This is the rim of a robot car's drive wheel. Use the wheel's axis and middle plane as datum, outward positive.

The gearmotor's shaft comes from inboard: 5.4 mm across, two flats 3.7 mm apart from -18.8 to its end at -10.3. It sets the wheel's position and drives it, with 0.08 N m at stall. The gearbox's bearing ring, 8 mm across, ends at -19.0. Two motor screw heads reach -14.1, between radius 19.5 and 25.

A rubber tyre is stretched on. At each side it has a bead of 46.8 mm free bore, from 9.5 to 11.6 mm off the middle plane. Outside the bead its bore is 50 mm, out to 13 mm.

The wheel carries 4.3 N at the middle plane. Pupils push it on by hand and pull it off to reach the motor screws. Indoor use; we need 100,000 a year, in a bright colour.

At 100,000 a year, with a shaped socket and grooves for the tyre, this is an injection moulding. I use ABS, coloured yellow.

The hub decides the rest. The shaft ends at -10.3 and the socket is 8 mm deep, so the hub ends at -18.3, 0.7 mm short of the bearing ring. The rim's own face stays at -13, which clears the screw heads by 1.1 mm.

The socket slips on with 0.06 mm of play. Its flats, 3.9 mm wide, take the stall torque with 6 x 80 / (8 x 3.9²) = 4 MPa at their edges, and a crush rib on each keeps the wheel on.

The barrel is 48 mm across, so the tyre's beads sit 1.2 mm stretched. Each seat lies between a 51 mm rib and a 50 mm flange. Two slides form the seats, and the gate hides on a rib under the tyre.

Five spokes join hub and barrel near the outer face. A thin rib behind each deepens from 2.5 to 7 mm toward the barrel. The windows between them shut off between the mould halves.

CAD program (FreeCAD, mm):

```python
"""Rim."""

import math
import FreeCAD as App
import Part
from FreeCAD import Vector

SIDES = (-1, 1)  # toward -y and +y, where the socket's flats lie
DRAFT = 0.7
SLIP = 0.06  # of the sockets that are pushed on the output shaft by hand
CRUSH, CRUSH_RIB_R = 0.1, 0.25  # a rib on each flat makes such a socket 0.2 tight across the two
LEAD_IN, LEAD_IN_ANGLE = 0.3, 40
SHAFT_D = 5.4
SHAFT_FLATS = 3.7
RIM_D, RIM_W, BARREL_BORE, FLANGE_T = 50, 26, 45, 1.2
BARREL_D, BEAD_RIB_D, BEAD_RIB_Z, BEAD_RIB_T = 48, 51, 8.6, 1.2
LIP_D, LEDGE_BORE, LEDGE_Z, LEDGE_T = 47.4, 41, 8.6, 1.4
SPOKES, STAR_Z, STAR_TOP, STAR_TIP_TOP = 5, 9.4, 12, 11.4
STAR_TIP_R, STAR_TIP_W, STAR_ROOT_R, STAR_FILLET, DIMPLE_R = 23, 4, 9.5, 5, 15.5
DISH_D, DISH_FLOOR_D, DISH_Z, DISH_WALL, CAP_D, CAP_Z, STUD_D, STUD_R = 17, 13.4, 8.4, 1.6, 9.4, 11, 1.1, 5.8
HUB_END, HUB_TIP_D, HUB_ROOT_D, HUB_BLEND, SOCKET_DEPTH = -18.3, 8.2, 9.4, 1, 8
HUB_CORE_D = 3.3
RIB_T, RIB_LOW, RIB_HIGH = 1.25, 2.5, 7

UP = Vector(0, 0, 1)


def polar(radius, angle):
    return radius * math.cos(angle), radius * math.sin(angle)


def around(shape):
    """A copy of the shape for each spoke."""
    return [shape.rotated(Vector(), UP, k * 360 / SPOKES) for k in range(SPOKES)]


def section(points):
    """A line through points (r, z) in the XZ plane."""
    return Part.makePolygon([Vector(r, 0, z) for r, z in points])


def revolved(wire):
    return Part.Face(wire).revolve(Vector(), UP, 360)


def circles_at(shape, radius, z):
    """The circular edges of this radius, around the z axis, at this height."""
    return [e for e in shape.Edges
            if abs(e.Length - 2 * math.pi * radius) < 1e-3 and abs(e.CenterOfMass.z - z) < 1e-3]


def flatted(diameter, flats, z):
    """A circle with two flats, which face y."""
    r, y = diameter / 2, flats / 2
    x = math.sqrt(r ** 2 - y ** 2)
    a, b, c, d = Vector(x, -y, z), Vector(x, y, z), Vector(-x, y, z), Vector(-x, -y, z)
    return Part.Wire([
        Part.Arc(a, Vector(r, 0, z), b).toShape(),
        Part.LineSegment(b, c).toShape(),
        Part.Arc(c, Vector(-r, 0, z), d).toShape(),
        Part.LineSegment(d, a).toShape(),
    ])


def shaft_seat(mouth_z, end_z):
    """A socket for the TT output shaft, with a lead-in. It slips over the shaft, whose flats drive it; only a rib on each flat is tight."""
    diameter, flats = SHAFT_D + SLIP, SHAFT_FLATS + SLIP
    entry = math.copysign(LEAD_IN, end_z - mouth_z)
    start_z = mouth_z + entry
    outline = flatted(diameter, flats, start_z)
    seat = Part.Face(outline).extrude(Vector(0, 0, end_z - start_z))
    rib_y = SHAFT_FLATS / 2 + CRUSH_RIB_R - CRUSH
    crush_ribs = [Part.Face(Part.Wire(Part.makeCircle(CRUSH_RIB_R, Vector(0, side * rib_y, start_z)))).extrude(Vector(0, 0, end_z - start_z))
                  for side in SIDES]
    widening = 2 * LEAD_IN * math.tan(math.radians(LEAD_IN_ANGLE))
    lead_in = Part.makeLoft([flatted(diameter + widening, flats + widening, mouth_z), outline], True)
    return seat.cut(crush_ribs).fuse(lead_in)


def star_outline(z, inset=0):
    """The star with filleted roots, its sides moved inward by the inset."""
    step = 2 * math.pi / SPOKES
    tip_y = STAR_TIP_W / 2
    tip_x = math.sqrt(STAR_TIP_R ** 2 - tip_y ** 2)
    root_x, root_y = polar(STAR_ROOT_R, step / 2)
    slope = math.atan2(root_y - tip_y, tip_x - root_x)
    radius = STAR_FILLET + inset
    centre_r = STAR_ROOT_R + STAR_FILLET / math.sin(step / 2 + slope)
    centre_x, centre_y = polar(centre_r, step / 2)

    corner_x = tip_x - inset
    corner_y = tip_y - inset * (1 - math.sin(slope)) / math.cos(slope)
    bend_x = centre_x - radius * math.sin(slope)
    bend_y = centre_y - radius * math.cos(slope)
    middle_x, middle_y = polar(centre_r - radius, step / 2)

    edges = []
    for k in range(SPOKES):
        turn = App.Rotation(UP, k * 360 / SPOKES)
        next_turn = App.Rotation(UP, (k + 1) % SPOKES * 360 / SPOKES)
        a = turn.multVec(Vector(bend_x, -bend_y, z))
        b = turn.multVec(Vector(corner_x, -corner_y, z))
        c = turn.multVec(Vector(corner_x, corner_y, z))
        d = turn.multVec(Vector(bend_x, bend_y, z))
        middle = turn.multVec(Vector(middle_x, middle_y, z))
        end = next_turn.multVec(Vector(bend_x, -bend_y, z))
        edges += [Part.LineSegment(a, b).toShape(), Part.LineSegment(b, c).toShape(),
                  Part.LineSegment(c, d).toShape(), Part.Arc(d, middle, end).toShape()]
    return Part.Wire(edges)


def dish_outline():
    """Half the section of the dished centre, from outside."""
    return [(0, DISH_Z), (DISH_FLOOR_D / 2, DISH_Z), (DISH_D / 2, STAR_TOP), (DISH_D / 2, RIM_W / 2), (0, RIM_W / 2), (0, DISH_Z)]


face, bore, barrel = RIM_W / 2, BARREL_BORE / 2, BARREL_D / 2
dish_back = DISH_Z - DISH_WALL

# a rib behind each spoke
rib_x, rib_top = DISH_FLOOR_D / 2, RIB_T / 2
rib_bottom = rib_top - RIB_HIGH * math.tan(math.radians(2 * DRAFT))
rib = Part.Face(Part.makePolygon([
    Vector(rib_x, -rib_top, STAR_Z), Vector(rib_x, -rib_bottom, STAR_Z - RIB_HIGH),
    Vector(rib_x, rib_bottom, STAR_Z - RIB_HIGH), Vector(rib_x, rib_top, STAR_Z),
    Vector(rib_x, -rib_top, STAR_Z),
])).extrude(Vector(STAR_TIP_R - rib_x, 0, 0))

# the ribs deepen toward the barrel, along an arc that starts level
run, drop = bore - DIMPLE_R, RIB_HIGH - RIB_LOW
arc_r = (run ** 2 + drop ** 2) / (2 * drop)
half_angle = math.atan2(drop, run)
edge = Part.Arc(
    Vector(DIMPLE_R, 0, STAR_Z - RIB_LOW),
    Vector(DIMPLE_R + arc_r * math.sin(half_angle), 0, STAR_Z - RIB_LOW - arc_r * (1 - math.cos(half_angle))),
    Vector(bore, 0, STAR_Z - RIB_HIGH),
).toShape()
rest = section([(bore, STAR_Z - RIB_HIGH), (bore, -face), (0, -face), (0, STAR_Z - RIB_LOW), (DIMPLE_R, STAR_Z - RIB_LOW)])
rib = rib.cut(revolved(Part.Wire([edge] + rest.Edges)))

star_height = STAR_TOP - STAR_Z
star = Part.makeLoft([star_outline(STAR_Z), star_outline(STAR_TOP, star_height * math.tan(math.radians(3)))], True, True)
# the spokes fall toward their tips
star = star.cut(revolved(section([(DISH_D / 2, STAR_TOP), (barrel, STAR_TIP_TOP), (barrel, face), (DISH_D / 2, face), (DISH_D / 2, STAR_TOP)])))

seat = [(barrel, BEAD_RIB_Z - BEAD_RIB_T / 2 - 0.2), (BEAD_RIB_D / 2, BEAD_RIB_Z - BEAD_RIB_T / 2), (BEAD_RIB_D / 2, BEAD_RIB_Z + BEAD_RIB_T / 2),
        (barrel, BEAD_RIB_Z + BEAD_RIB_T / 2 + 0.2), (barrel, face - FLANGE_T - 0.2), (RIM_D / 2, face - FLANGE_T), (RIM_D / 2, face)]
profile = [(r, -z) for r, z in seat[::-1]] + seat + [  # barrel, with a bead seat at each side
    (LIP_D / 2 + 0.5, face), (LIP_D / 2, face - 0.5), (bore + 0.4, face - 0.8), (bore - 0.2, STAR_TIP_TOP), (bore - 0.3, LEDGE_Z + LEDGE_T),
    (LEDGE_BORE / 2, LEDGE_Z + LEDGE_T), (LEDGE_BORE / 2, LEDGE_Z), (bore - 0.2, LEDGE_Z), (bore + 0.1, 0.5 - face), (bore + 0.6, -face)]
ring = revolved(section(profile + profile[:1]))

hub = revolved(section([(0, HUB_END), (HUB_TIP_D / 2, HUB_END), (HUB_ROOT_D / 2, dish_back), (DISH_FLOOR_D / 2 + 1, dish_back),
                        (DISH_D / 2 + 0.5, STAR_Z), (0, STAR_Z), (0, HUB_END)]))
hub = hub.makeFillet(HUB_BLEND, circles_at(hub, HUB_ROOT_D / 2, dish_back))
hub = hub.makeChamfer(LEAD_IN, circles_at(hub, HUB_TIP_D / 2, HUB_END))

rim = star.fuse(around(rib) + [ring, hub]).removeSplitter()
rim = rim.cut(revolved(section(dish_outline())))

cap_height = CAP_Z - DISH_Z
cap_top_r = CAP_D / 2 - cap_height * math.tan(math.radians(5))
cap = Part.makeCone(CAP_D / 2, cap_top_r, cap_height, Vector(0, 0, DISH_Z))
cap = cap.makeFillet(0.6, circles_at(cap, cap_top_r, CAP_Z))
stud = Part.makeCylinder(STUD_D / 2, STUD_D, Vector(STUD_R, 0, DISH_Z))
rim = rim.fuse([cap] + around(stud)).removeSplitter()

dimple = Part.makeCylinder(STUD_D / 2, 0.6, Vector(DIMPLE_R, 0, STAR_TOP - 0.6))
rim = rim.cut(around(dimple))

rim = rim.cut(shaft_seat(HUB_END, HUB_END + SOCKET_DEPTH))
core_height = CAP_Z - DISH_WALL - HUB_END - SOCKET_DEPTH
core = Part.makeCone(HUB_CORE_D / 2, HUB_CORE_D / 2 - core_height * math.tan(math.radians(DRAFT)), core_height,
                     Vector(0, 0, HUB_END + SOCKET_DEPTH))
rim = rim.cut(core)

result = rim.removeSplitter()
Part.show(result)
```
